A full petrol tank of 6.5 kg stands on this part inside a drone's pod, and presses on it with 191 N at 3 g. The tank's base is 138 mm long and 184 mm wide, with edges rounded to 20 mm. Two plywood frames, 6 mm thick, stand 147 mm apart before and behind it and can be slotted at this level. A strap 20 mm wide goes round tank and floor together, its middle 51 mm behind the front frame. At this height the pod narrows to about 170 mm inside. Spilt petrol must reach the drains in the belly below. 100 a year are needed.

The floor is a short bridge between two frames, so I cut it from 4 mm plywood with a laser: 147 mm long, 160 mm wide, with two 30 mm tabs into each frame. The tank's flat base is only 184 − 40 = 144 mm wide, so it rests fully on the floor although the tank overhangs it.

Two windows, each 120 mm wide, save weight and let spilt petrol fall through. They leave a 20 mm rail on each side. The tank's flat base presses on only 138 − 40 = 98 mm of the 147 mm span, so at 3 g the bending moment is 191 × (147 / 4 − 98 / 8) = 4,700 N mm, or about 44 MPa in the two rails, roughly two thirds of what good birch plywood bears along its face grain. That grain must run from frame to frame: across it, three-ply of 4 mm bears only about a sixth as much, and the rails would fail. Between the windows stays a band 40 mm wide, and the strap runs under it.

The part in build123d (millimetres):

```python
"""Tank floor. x runs aft, with x = 0 at 55 mm behind the front frame; z = 0 is the top face, on which the tank stands."""

import functools
import math
from bisect import bisect
from itertools import accumulate
from build123d import *

GLUE = 0.1  # bond line
PLY = 4  # thickness of the plywood
POD_MID = 790  # widest line and thrust line
POD_WALL = 1.2
POD_DRAFT = 3
POD_ROWS = [(-799, 5, 781, 797, 2.4, 0), (-795, 17, 757, 810, 2.5, 0), (-784, 32, 724, 829, 2.6, 0), (-760, 53, 674, 863, 2.7, 0), (-700, 88, 594, 938, 2.9, 0),
            (-600, 129, 549, 1029, 3.2, 0), (-480, 157, 547, 1096, 3.3, 0), (-370, 164, 551, 1116, 3.4, 0), (-280, 159, 554, 1106, 3.5, 0), (-200, 151, 556, 1082, 3.6, 0),
            (-80, 141, 558, 1040, 3.7, 0), (100, 129, 562, 997, 3.5, 3), (200, 119, 583, 965, 3.2, 3), (300, 107, 637, 942, 3.4, 3), (420, 88, 712, 916, 4.4, 3)]
WING_FRAME = (-61, 6)
REAR_FRAME = (92, 6)
TANK_FLOOR = (588, 160, 160, PLY)
TAB = 30
TAB_Y = 45
TANK_X = 16


def sin(angle):
    return math.sin(math.radians(angle))


def cos(angle):
    return math.cos(math.radians(angle))


def tan(angle):
    return math.tan(math.radians(angle))


def back(frame):
    return frame[0] + frame[1]


def even(rows, count):
    """Rows at steps that grow evenly from the nose, on curves that pass through the given ones and never overshoot."""
    steps = [math.hypot(b[0] - a[0], max(abs(v - u) for u, v in zip(a[1:], b[1:]))) for a, b in zip(rows, rows[1:])]
    rates = [[(v - u) / h for u, v in zip(a, b)] for a, b, h in zip(rows, rows[1:], steps)]
    slopes = [rates[0], *([2 * p * q / (p + q) if p * q > 0 else 0 for p, q in zip(a, b)] for a, b in zip(rates, rates[1:])), rates[-1]]
    out = []
    for i in range(count):
        s, k = (0.3 * i / (count - 1) + 0.7 * (i / (count - 1)) ** 2) * sum(steps), 0
        while k < len(steps) - 1 and s > steps[k]:
            s, k = s - steps[k], k + 1
        t, h = s / steps[k], steps[k]
        out.append([(1 + 2 * t) * (1 - t) ** 2 * a + t * (1 - t) ** 2 * h * p + t * t * (3 - 2 * t) * b + t * t * (t - 1) * h * q
                    for a, b, p, q in zip(rows[k], rows[k + 1], slopes[k], slopes[k + 1])])
    return out


def flank(x, half, belly, top, fullness, draft):
    """The right half of a pod section, from the back to the belly: points at even steps, each with the way along the curve."""
    fine = []
    for k in range(401):
        out = sin(k * 0.45) ** (2 / fullness) if 0 < k < 400 else 0
        high = top - POD_MID - tan(draft) * half * out if k < 200 else belly - POD_MID + tan(POD_DRAFT) * half * out
        fine.append(Vector(x, half * out, POD_MID + high * abs(cos(k * 0.45)) ** (2 / fullness)))
    run = [0, *accumulate((b - a).length for a, b in zip(fine, fine[1:]))]
    spots = [(bisect(run, s := run[-1] * k / 16) - 1, s) for k in range(1, 16)]
    between = [(fine[i] + (way := (fine[i + 1] - fine[i]).normalized()) * (s - run[i]), way) for i, s in spots]
    return [(fine[0], Vector(0, cos(draft), -sin(draft))), *between, (fine[-1], Vector(0, -cos(POD_DRAFT), -sin(POD_DRAFT)))]


@functools.cache
def pod_flanks():
    return [flank(*row) for row in even(POD_ROWS, 26)]


@functools.cache
def pod_body(inset=0.0):
    """The pod's outer form, or what lies so far inside it."""
    flanks, sections = pod_flanks(), []
    for fore, here, aft in zip([flanks[0], *flanks], flanks, [*flanks[1:], flanks[-1]]):
        normals = [Vector(0, -way.Z, way.Y) for _, way in here]
        slopes = [(b - a).dot(normal) / (b.X - a.X) for (a, _), (b, _), normal in zip(fore, aft, normals)]
        shift = slopes[8] / math.hypot(1, slopes[8])
        normals[0], normals[-1] = (Vector(0, 0, 1 / normal.Z) for normal in (normals[0], normals[-1]))  # the ends stay on the centre plane
        points = [p + (Vector(shift, 0, 0) - normal * (math.hypot(1, slope) - slope * shift)) * inset for (p, _), normal, slope in zip(here, normals, slopes)]
        step = sum((b - a).length for a, b in zip(points, points[1:])) / 16
        edge = Edge.make_spline(points, [here[0][1] * step, here[-1][1] * step], parameters=list(range(17)), scale=False)
        sections.append(Wire([edge, edge.mirror(Plane.XZ)]))
    return Solid.make_loft(sections)


def pod_room(wall=POD_WALL):
    """What frames and pads may fill."""
    return pod_body(wall + 2 * GLUE)


def pod_section(plane, wall=POD_WALL):
    """The room's outline in a plane, in that plane's coordinates."""
    return plane.to_local_coords(pod_room(wall).intersect(Face.make_rect(4000, 4000, plane)).faces()[0])


def floor_openings(windows, holes):
    """Windows as (x, y, length, width), holes as (x, y, d)."""
    with BuildSketch() as openings:
        for x, y, length, width in windows:
            with Locations((x, y)):
                RectangleRounded(length, width, min(12, width / 3, length / 3))
        for x, y, d in holes:
            with Locations((x, y)):
                Circle(d / 2)
    return openings.sketch


size = TANK_FLOOR
front = WING_FRAME
rear = REAR_FRAME
windows = [(TANK_X + 33, 0, 56, 120), (TANK_X - 48, 0, 26, 120)]
holes = ()

start, end = back(front), rear[0]
with BuildPart() as plate:
    with BuildSketch():
        if len(size) > 2:
            Polygon((start, -size[1] / 2), (end, -size[2] / 2), (end, size[2] / 2), (start, size[1] / 2), align=None)
        else:
            add(pod_section(Plane.XY.offset(size[0] - size[1])))
            with Locations(((start + end) / 2, 0)):
                Rectangle(end - start, 400, mode=Mode.INTERSECT)
        with Locations(*[((front[0] + back(rear)) / 2, way * TAB_Y) for way in (-1, 1)]):
            Rectangle(back(rear) - front[0], TAB)
        add(floor_openings(windows, holes), mode=Mode.SUBTRACT)
    extrude(amount=-size[-1])

result = plate.part
```
